- Job: closes the opening in the nose of a toy tank's hull and looks like a radiator grille with upright slats.
- Datum: the nose's front face, the centre line, and heights from the floor.
- Opening, half widths at height: 22.9 at 16.2, 27.4 at 20.1, 28 at 31, 27.6 at 38.2 and 21.9 at 41.6 mm. The hull's wall is 1.6 mm thick.
- The hull parts at height 31, so the grille can be set in from above before the upper half closes.
- Over the opening, the upper half's brow juts 4 mm ahead of the nose, with its underside at height 41.6.
- Behind the wall, upright ribs stand 26 to 33 mm from the centre line, with their faces 3.15 mm behind the datum. The hull's inside is 29 mm from the centre line there.
- The front wheels reach 15 mm ahead of the nose and should hit a wall first; stay within 10 mm.
- Indoor toy, 100,000 a year.

The hull parts across the opening, so the grille needs no screws: it can be trapped. Two ears, 1.05 mm thick, stand in the 1.55 mm slot between wall and ribs. They reach 28.9 mm from the centre line, which hooks them 0.9 mm behind the widest part of the opening and still clears the hull's inside.

I mould it in ABS as a hollow shell with mostly 1.4 mm walls, 0.1 mm smaller than the opening all round. The face stands 7.5 mm proud, well behind the wheels' front.

Real slots would let dust in, so the slats stand in a blind field 1.9 mm deep with a 1.3 mm floor. There are seven at 4 mm pitch, 2.6 mm wide at the foot, with sides leaning 14 degrees so that they leave the mould easily. Three hexagonal studs sit below them. Solid studs would measure over 4 mm from face to hollow against 1.4 mm walls, and their faces would sink. So the hollow runs on behind each stud, 3 mm wide, to 3 mm ahead of the nose, which leaves 1.4 mm behind the face. The gate goes on an ear, where the hull hides its mark.

The part in FreeCAD (millimetres):

```python
"""Grille. x runs across the nose from the centre line, y is the height from the floor, and z points forward from the nose's front face."""

import math
import FreeCAD as App
import Part
from FreeCAD import Vector

DRAFT = 1
FINE_DRAFT = 0.6  # ribs, bores and seats
WALL = 1.6
THIN = 1.4
RIB = 1.2
PLAY = 0.1  # on one side
WHEEL_R = 31
AXLE_Z = WHEEL_R
SEAM_Z = AXLE_Z
DECK_Z = 51.6
NOSE_X = -72
HOOD = [(-42, DECK_Z), (-65.5, 49), (-76, 42.7)]  # place along the tank, counted rearward like NOSE_X, and height; the last point is the brow's tip
GRILLE_OUTLINE = [(22.9, 16.2), (27.4, 20.1), (28, SEAM_Z), (27.6, 38.2), (21.9, 41.6)]  # half width, height
GRILLE_X = -79.5
GRILLE_FACE = (15.6, 23.2, 38.3)  # half width, bottom, top
SLATS = 7
SLAT_PITCH = 4
SLAT_W = 2.4
STUD_PITCH = 12.8
STUD = (7.2, 4, 4.4)  # hexagon: wide, high, its face from the hull's nose
FLANGE = 1.05


def lean(height, degrees=DRAFT):
    return abs(height) * math.tan(math.radians(degrees))


def both_sides(half):
    """An outline that is symmetric about the y axis, from its half."""
    return [*half, *((-x, y) for x, y in half[::-1] if x)]


def box_outline(x0, x1, y0, y1):
    return [(x0, y0), (x1, y0), (x1, y1), (x0, y1)]


def inset(points, by):
    """The polygon moved inward."""
    corners = [Vector(x, y, 0) for x, y in points]
    turn = math.copysign(1, sum(a.cross(b).z for a, b in zip(corners, corners[1:] + corners[:1])))
    moved = []
    for a, b, c in zip(corners[-1:] + corners[:-1], corners, corners[1:] + corners[:1]):
        u, v = (b - a).normalize(), (c - b).normalize()
        step = Vector(-u.y - v.y, u.x + v.x, 0) * (turn * by / (1 + u.dot(v)))
        moved.append((b.x + step.x, b.y + step.y))
    return moved


def prism(points, z0, z1, draft=DRAFT):
    """The polygon at z0 drawn out to z1, narrowing by the draft; a negative draft widens."""
    foot = [Vector(x, y, z0) for x, y in points]
    head = [Vector(x, y, z1) for x, y in inset(points, lean(z1 - z0, draft))]
    sides = [[foot[k - 1], foot[k], head[k], head[k - 1]] for k in range(len(points))]
    return Part.Solid(Part.Shell([Part.Face(Part.makePolygon(face + face[:1])) for face in (foot, head, *sides)]))


def slab(x0, x1, y0, y1, z0, z1, draft=FINE_DRAFT):
    return prism(box_outline(x0, x1, y0, y1), z0, z1, draft)


def faceted(facets, inside, shrink=0.0):
    """The convex body round the point inside. Each facet is three points; shrink moves all facets in."""
    body = Part.makeBox(500, 500, 500, Vector(-250, -250, -250))
    for facet in facets:
        a, b, c = (Vector(*p) for p in facet)
        normal = (b - a).cross(c - a).normalize()
        if normal.dot(Vector(*inside) - a) > 0:
            normal = normal * -1
        outside = Part.makeBox(2000, 2000, 1000, Vector(-1000, -1000, 0))
        outside.Placement = App.Placement(a - normal * shrink, App.Rotation(Vector(0, 0, 1), normal))
        body = body.cut(outside)
    return body


def across(a, b):
    """The facet along y through two (x, z) points."""
    return (a[0], 0, a[1]), (b[0], 0, b[1]), (a[0], 1, a[1])


def along(a, b):
    """The facet along x through two (y, z) points."""
    return (0, *a), (0, *b), (1, *a)


def level(z):
    return across((0, z), (1, z))


def walls(outline, z, way, draft=DRAFT):
    """The facets that stand on an outline at z and lean in, upward or downward."""
    return [((*outline[k - 1], z), (*outline[k], z), (*p, z + way)) for k, p in enumerate(inset(outline, lean(1, draft)))]


def trim_flanges(outline, z0, z1, reach):
    """Two ears that stand behind the hull's wall."""
    (x0, y0), (x1, y1) = outline[1], outline[3]
    return [slab(s * (min(x0, x1) - RIB), s * (outline[2][0] + reach), y0 + 1, y1 - 0.5, z0, z1, 0) for s in (-1, 1)]


GRILLE_BACK = -WALL - FLANGE - 0.35


def grille_body(shrink=0.0):
    """z = 0 is the hull's nose."""
    (xa, ya), (xb, yb), _, (xc, yc), (xd, yd) = GRILLE_OUTLINE
    (half, low, high), front = GRILLE_FACE, NOSE_X - GRILLE_X
    right = [((xb, yb, 0), (xc, yc, 0), (half, high, front)), ((xc, yc, 0), (xd, yd, 0), (half, high - 1.4, front)), ((xa, ya, 0), (xb, yb, 0), (half, low + 1.4, front))]
    facets = [level(front), level(GRILLE_BACK - 2 * shrink), along((ya, 0), (low, front)), along((yd, NOSE_X - HOOD[2][0]), (high, front)), *right,
              *(tuple((-x, y, z) for x, y, z in facet) for facet in right), *walls(inset(both_sides(GRILLE_OUTLINE), PLAY), GRILLE_BACK + 1, 1, FINE_DRAFT)]
    return faceted(facets, (0, SEAM_Z, 2), shrink)


(half, low, high), front = GRILLE_FACE, NOSE_X - GRILLE_X
field = both_sides([(half - 2.2, low + 1), (half - 1, low + 2.2), (half - 1, high - 2.2), (half - 2.2, high - 1)])
wide, tall, proud = STUD
foot = GRILLE_OUTLINE[0][1] + 0.2

stud = prism(both_sides([(wide / 2 - 1.4, -tall / 2), (wide / 2, 0), (wide / 2 - 1.4, tall / 2)]), 0, proud, 3)
studs = [stud.translated(Vector(x, foot + tall / 2, 0)) for x in (-STUD_PITCH, 0, STUD_PITCH)]
grille = grille_body().multiFuse(studs + trim_flanges(GRILLE_OUTLINE, GRILLE_BACK, GRILLE_BACK + FLANGE, 0.9)).removeSplitter()

grille = grille.cut(grille_body(THIN).cut(slab(-30, 30, 0, 50, front - 3.2, front, 0)))
for x in (-STUD_PITCH, 0, STUD_PITCH):  # the hollow runs on behind each stud, whose face would sink if it were solid
    grille = grille.cut(slab(x - 1.5, x + 1.5, foot + THIN, foot + tall + 1, -1, proud - THIN, 3))
grille = grille.cut(prism(field, front, front - 1.9, 8))

slat = prism(both_sides([(0.5, low + 1.5), (SLAT_W / 2 + 0.1, low + 2.4), (SLAT_W / 2 + 0.1, high - 2.4), (0.5, high - 1.5)]), front - 1.9, front - 0.1, 14)
slats = [slat.translated(Vector((k - (SLATS - 1) / 2) * SLAT_PITCH, 0, 0)) for k in range(SLATS)]
grille = grille.multiFuse(slats).removeSplitter()

result = grille
Part.show(result)
```
